A welding torch of 3 kg bolts to this rotating flange at the end of a robot's wrist, and its 45 mm hose passes straight through. The torch needs eight M4 threads on a 56 mm circle, from 22.5°, and a 4 mm pin on the same circle at 0°. A mark in the same face, also at 0°, meets one on the wrist's housing when the axis stands at its zero. Measured back from the torch's face, a 70 mm lip seal runs at 4 to 10 mm, a pair of angular contact bearings with 60 mm bore sits at 14 to 34, a gear with 60 mm bore and a 4 mm key at 34 to 50, an M55 × 2 lock nut at 50 to 61, and a 52 mm lip seal at 62 to 70. The torch tilts it with 8.8 N m and the gear turns it with 15 N m at peak, amid spatter. Quantity is 1,000 a year.

The seals, bearings, gear and nut line up on one axis in falling diameters, so this is a stepped tube turned from hollow bar. The bore is 46 mm, 1 mm over the hose. That leaves only 3 mm of wall at the thread's relief, which is why I use quenched and tempered 42CrMo4.

A 65 mm shoulder at 14 mm takes the bearings. Their 60 mm seat runs on under the gear but stops at 49.5, half a millimetre short of the gear's end, so the nut clamps gear and bearings and not the flange itself. Seats for bearings and seals are ground. No wheel can reach into a sharp corner at the 65 mm shoulder, and the bearing's own corner clears a radius of only 0.3 mm. So the seat has an undercut there, 2 mm wide and 0.3 deep, in which the wheel runs out; the front bearing still sits on 8 of its 10 mm. For the seals, the steel alone is too soft: it has about 30 HRC when quenched and tempered, and a lip that runs in dirt wants 55, or it wears a groove and leaks. So both seal seats are nitrided 0.3 mm deep before the last grinding, which takes off at most 0.03 mm and leaves them at 55 HRC. All else is masked with paint in the furnace, since nitrided threads chip.

The keyway is 12 mm long and 2.5 deep, leaving 4.5 mm to the bore. At peak the key carries 15 / 0.03 = 500 N. The front ring, 70 mm across, gives the M4 threads 3 mm of metal toward the bore.

CAD program (FreeCAD, mm):

```python
"""Tool flange. The torch's face is z = -208, and distances back from it run toward +z; 0° is +x."""

import math
import FreeCAD as App
import Part
from FreeCAD import Vector

X = Vector(1, 0, 0)
Z = Vector(0, 0, 1)
LEAD_IN = 0.5
PITCH = {3: 0.5, 4: 0.7, 5: 0.8, 6: 1, 8: 1.25, 10: 1.5, 12: 1.75, 16: 2}
TAP_DRILL = {3: 2.5, 4: 3.3, 5: 4.2, 6: 5, 8: 6.8, 10: 8.5, 12: 10.2, 16: 14}


def polar(radius, angles):
    return [(radius * math.cos(math.radians(a)), radius * math.sin(math.radians(a))) for a in angles]


def evenly(count, first=0):
    return [first + 360 * k / count for k in range(count)]


def slot(start, end, radius, way, height):
    """A round-ended outline drawn straight along an axis."""
    along = (end - start).normalize() * radius
    side = way.cross(along)
    outline = Part.Wire([
        Part.LineSegment(start - side, end - side).toShape(),
        Part.Arc(end - side, end + along, end + side).toShape(),
        Part.LineSegment(end + side, start + side).toShape(),
        Part.Arc(start + side, start - along, start - side).toShape(),
    ])
    return Part.Face(outline).extrude(way * height)


def spun(centre, profile):
    """A profile of (radius, level) turned about a z axis through centre."""
    points = [Vector(r, 0, level) for r, level in profile]
    face = Part.Face(Part.makePolygon(points + points[:1]))
    return face.revolve(Vector(0, 0, 0), Z, 360).translated(Vector(centre[0], centre[1], 0))


def stepped(steps, lead, inside=False):
    """The (radius, level) corners of turned steps (diameter, from, to), with each proud corner chamfered."""
    points, sign = [], -1 if inside else 1
    for k, (d, start, end) in enumerate(steps):
        rises = [sign * (d - steps[j][0]) / 2 if 0 <= j < len(steps) else math.inf for j in (k - 1, k + 1)]
        first, last = [lead if rise > 1.5 * lead else 0 for rise in rises]
        points += [(d / 2 - sign * first, start), (d / 2, start + first)] if first else [(d / 2, start)]
        points += [(d / 2, end - last), (d / 2 - sign * last, end)] if last else [(d / 2, end)]
    return points


def tapped(level, spots, thread, depth):
    r, core, deep = thread / 2, TAP_DRILL[thread] / 2, depth + 3 * PITCH[thread]
    profile = [(0, 0), (r, 0), (r, depth), (core, depth), (core, deep), (0, deep + 0.6 * core)]
    return [spun(spot, [(a, level + h) for a, h in profile]) for spot in spots]


def reamed(level, spots, d, depth):
    r = d / 2
    profile = [(0, 0), (r + LEAD_IN, 0), (r, LEAD_IN), (r, depth), (r - 0.1, depth), (r - 0.1, depth + 1), (0, depth + 1 + 0.6 * (r - 0.1))]
    return [spun(spot, [(a, level + h) for a, h in profile]) for spot in spots]


def tick(level, start, end, depth=0.6):
    """A groove by which an axis is set to its zero."""
    return slot(Vector(*start, level - 2), Vector(*end, level - 2), 1.3, Z, depth + 2)


def make_ring(bore, outer, width, level):
    base = Vector(0, 0, level)
    return Part.makeCylinder(outer / 2, width, base).cut(Part.makeCylinder(bore / 2, width, base))


LOCK_NUT = (55, 2, 75, 67, 11)  # KM11 to DIN 981: thread, pitch, outside, bearing face, width
FLANGE_TEETH_END = -158
FLANGE_BEARING = (60, 78, 10)
FLANGE_BEARING_Z = -194
TOP_SEAL, LOW_SEAL, TOP_SEAL_Z = (52, 68, 8), (70, 82, 6), -138
FLANGE_Z = -208
FLANGE_KEY_Z = -166
KEY_FLOOR = 27.5
TOOL_SCREWS, TOOL_PIN = polar(28, evenly(8, 22.5)), polar(28, [0])
FLANGE_RELIEF, FLANGE_THREAD_END = (TOP_SEAL[0], FLANGE_TEETH_END - 0.5, 3.15), FLANGE_TEETH_END + LOCK_NUT[4]
SEAT_UNDERCUT = (FLANGE_BEARING[0] - 0.6, FLANGE_BEARING_Z, 2)  # the grinding wheel runs out here; the turning tool may leave a radius of 0.3 in its corners
# The two seal seats are nitrided 0.3 deep, to 600 HV (55 HRC) after the last grinding; all else is masked
outside = stepped([
    (LOW_SEAL[0] - 0.03, FLANGE_Z, -197.5),
    (65, -197.5, FLANGE_BEARING_Z),
    (FLANGE_BEARING[0] - 0.01, FLANGE_BEARING_Z, FLANGE_RELIEF[1]),
    (LOCK_NUT[0], FLANGE_RELIEF[1], FLANGE_THREAD_END),
    (TOP_SEAL[0] - 0.03, FLANGE_THREAD_END, TOP_SEAL_Z + 1),
], 0.3)
bore = stepped([(46, FLANGE_Z, TOP_SEAL_Z + 1)], 0.3, inside=True)

flange = spun((0, 0), outside + bore[::-1])
for d, level, width in (FLANGE_RELIEF, SEAT_UNDERCUT):
    flange = flange.cut(make_ring(d, d + 10, width, level))
flange = flange.removeSplitter()

torch = tapped(FLANGE_Z, TOOL_SCREWS, 4, 7)
torch_pin = reamed(FLANGE_Z, TOOL_PIN, 4, 6)
zero_tick = tick(FLANGE_Z, (32.5, 0), (36, 0))
keyway = slot(Vector(KEY_FLOOR, 0, FLANGE_KEY_Z - 4), Vector(KEY_FLOOR, 0, FLANGE_KEY_Z + 4), 2, X, 3)

result = flange.cut(torch + torch_pin + [zero_tick, keyway]).removeSplitter()
Part.show(result)
```
